At each end of a sheet folder this shaft carries the folding beam and turns it through 135°; 120 a year. Measured outward from the side plate's inner face, it runs in two needle bearings without inner rings, 80 mm inside, at 0 to 54 and 78 to 118 mm, with 4 mm thrust washers at -4 and 118 mm, and takes a sprocket of 70 mm bore from 122.2 to 188 mm; the beam's post, 65 mm thick, stands square to it at -62 mm and reaches 19 mm past the axis. The post pulls with an estimated 78 kN, still to be tested, the chain brings 1550 N·m, the blades end at -132 mm, and the clamping beam comes to about 80 mm from the axis.

The needles run straight on this shaft, so its surface must be as hard as a bearing ring while its core stays tough. 20MnCr5, case hardened and ground on the journal, gives both.

The post pulls outside the bearings. With their centres 71 mm apart, the inner one takes 78 x 160/71 = about 176 kN. There the shaft bends under 78 kN x 89 mm = 6.9 kN·m, or 138 MPa at 80 mm.

The hub is 105 mm across, to hold the post in a bore 68 mm deep. A flat is milled at its mouth, and an M20 screw from the far side draws the post in. The hub's outer face runs against the thrust washer with 0.2 mm of play.

The sprocket has two keys. One alone would press its hub with 1550/0.035/(4.5 x 30) = 328 MPa. The seat ends 0.5 mm inside the sprocket, so that an end cap can clamp it.

The part in build123d (millimetres):

```python
"""Pivot journal. Along z from its hub's inner face; the beam post enters from -x."""

from build123d import *

SIDES = (-1, 1)  # left, right
LEFT = (-1, 0, 0)
RIGHT = (1, 0, 0)
REAR = (0, 1, 0)
DOWN = (0, 0, -1)
CUT = Mode.SUBTRACT
STANDING = (Align.CENTER, Align.CENTER, Align.MIN)
PITCH = {3: 0.5, 4: 0.7, 5: 0.8, 6: 1, 8: 1.25, 10: 1.5, 12: 1.75, 16: 2, 20: 2.5, 22: 1.5, 24: 2, 42: 2, 48: 2, 50: 1.5}
CLEARANCE = {3: 3.4, 4: 4.5, 5: 5.5, 6: 6.6, 8: 9, 10: 11, 12: 13.5, 16: 17.5, 20: 22}
CAP_HEAD = {3: 5.5, 4: 7, 5: 8.5, 6: 10, 8: 13, 10: 16, 12: 18, 16: 24, 20: 30}
KEYS = {17: (5, 5, 3, 2.3, 18), 22: (6, 6, 3.5, 2.8, 25), 40: (12, 8, 5, 3.3, 70), 50: (14, 9, 5.5, 3.8, 56), 60: (18, 11, 7, 4.4, 125), 70: (20, 12, 7.5, 4.9, 50),
        75: (20, 12, 7.5, 4.9, 45)}
ROLLING = 0.04
SLIP = 0.02
SHRINK = 0.09
END_PLAY = 0.2
ROOT_R = 0.8
TABLE_Z = 910
PIVOT_Z = TABLE_Z + 1  # the axis lies in the middle of the thickest sheet, so that the rail stays nearly flat on the flange
PLATE_IN = 1682
JOURNAL_D = 80
HUB_SEAT_D = 70
BUSH_FLANGE_T = 4
POST_X = 1620
POST_SHOULDER = 862
POST_TOP = 930
SHANK_D = 65
POST_SCREW_D = 20
POST_SCREW_Z = 944
HUB_D, HUB_IN, HUB_OUT = 105, 1580, PLATE_IN - BUSH_FLANGE_T - END_PLAY
BOSS_OUT = 1800
SPROCKET_IN = BOSS_OUT + BUSH_FLANGE_T + END_PLAY
SPROCKET_OUT = 1870
JOURNAL_END = SPROCKET_OUT - 0.5  # short of the sprocket's outer face, so that the end cap clamps the sprocket
PIVOT_CAP_SCREW = 24


def facing(at, way, across=None):
    """The place whose z points along way, and whose x points across."""
    way, across = Vector(way).normalized(), Vector(across or (REAR if abs(way[0]) == 1 else RIGHT))
    return Location(Plane(at, across - way * across.dot(way), way))


def block(x0, x1, y0, y1, z0, z1, mode=Mode.ADD):
    with Locations(((x0 + x1) / 2, (y0 + y1) / 2, (z0 + z1) / 2)):
        Box(abs(x1 - x0), abs(y1 - y0), abs(z1 - z0), mode=mode)


def pegs(points, way, d, length, mode=Mode.ADD):
    with Locations(*[facing(p, way) for p in points]):
        Cylinder(d / 2, length, align=STANDING, mode=mode)


def holes(points, way, d, depth):
    pegs(points, way, d, depth, CUT)


def tapped(points, way, d, depth):
    """Blind threads, the core hole two pitches deeper."""
    holes(points, way, d, depth)
    holes(points, way, round(d - PITCH[d], 1), depth + 2 * PITCH[d])


def counterbored(points, way, d, sink, depth):
    holes(points, way, CLEARANCE[d], depth)
    holes(points, way, CAP_HEAD[d] + (2 if d > 6 else 1), sink)


def outline(corners):
    """A closed outline through (u, v) or (u, v, corner radius)."""
    points = [c[:2] for c in corners]
    if sum(a[0] * b[1] - a[1] * b[0] for a, b in zip(points, points[1:] + points[:1])) < 0:
        points.reverse()
    with BuildSketch() as sketch:
        Polygon(*points, align=None)
        for corner in corners:
            if len(corner) == 3:
                fillet(sketch.vertices().sort_by_distance((*corner[:2], 0))[0], corner[2])
    return sketch.sketch


def along_x(section, x0, x1, mode=Mode.ADD):
    """A section in (y, z)."""
    extrude(Plane.YZ.offset(x0) * section, x1 - x0, dir=RIGHT, mode=mode)


def turned(profile, mode=Mode.ADD, place=Location()):
    """A profile of (diameter, z), or with a corner radius, turned about z."""
    revolve(place * (Plane.XZ * outline([(p[0] / 2, *p[1:]) for p in profile])), Axis.Z.located(place), mode=mode)


def slot(length, width, centre=(0, 0), turn=0):
    with BuildSketch() as sketch:
        with Locations(centre):
            SlotOverall(length, width, rotation=turn)
    return sketch.sketch


def key_seat(d, z, side=1):
    """In a shaft along z, on its +x or -x side."""
    width, _, depth, _, length = KEYS[d]
    along_x(slot(length, width, (0, z), 90), side * (d / 2 - depth), side * (d / 2 + SHRINK), CUT)


SPROCKET_KEY_X = (SPROCKET_IN + SPROCKET_OUT) / 2


def journal_blank():
    hub, journal, end = HUB_OUT - HUB_IN, SPROCKET_IN - HUB_IN, JOURNAL_END - HUB_IN
    d, seat = JOURNAL_D - ROLLING, HUB_SEAT_D - SLIP
    with BuildPart() as part:
        turned([(0, 0), (HUB_D - 4, 0), (HUB_D, 2), (HUB_D, hub), (d, hub, 2 * ROOT_R), (d, journal - 1), (d - 2, journal), (seat, journal, ROOT_R), (seat, end - 1), (seat - 2, end), (0, end)])
    return part.part


post = POST_X - HUB_IN
with BuildPart() as part:
    add(journal_blank())
    block(-HUB_D, POST_SHOULDER - PIVOT_Z, -HUB_D / 2, HUB_D / 2, 0, 2 * post, CUT)
    holes([(POST_TOP - PIVOT_Z, 0, post)], LEFT, SHANK_D, HUB_D)
    counterbored([(HUB_D / 2, 0, post)], LEFT, POST_SCREW_D, PIVOT_Z + HUB_D / 2 - POST_SCREW_Z, HUB_D / 2)
    for s in SIDES:
        key_seat(HUB_SEAT_D, SPROCKET_KEY_X - HUB_IN, s)
    tapped([(0, s * PIVOT_CAP_SCREW, JOURNAL_END - HUB_IN) for s in SIDES], DOWN, 8, 20)

result = part.part
```
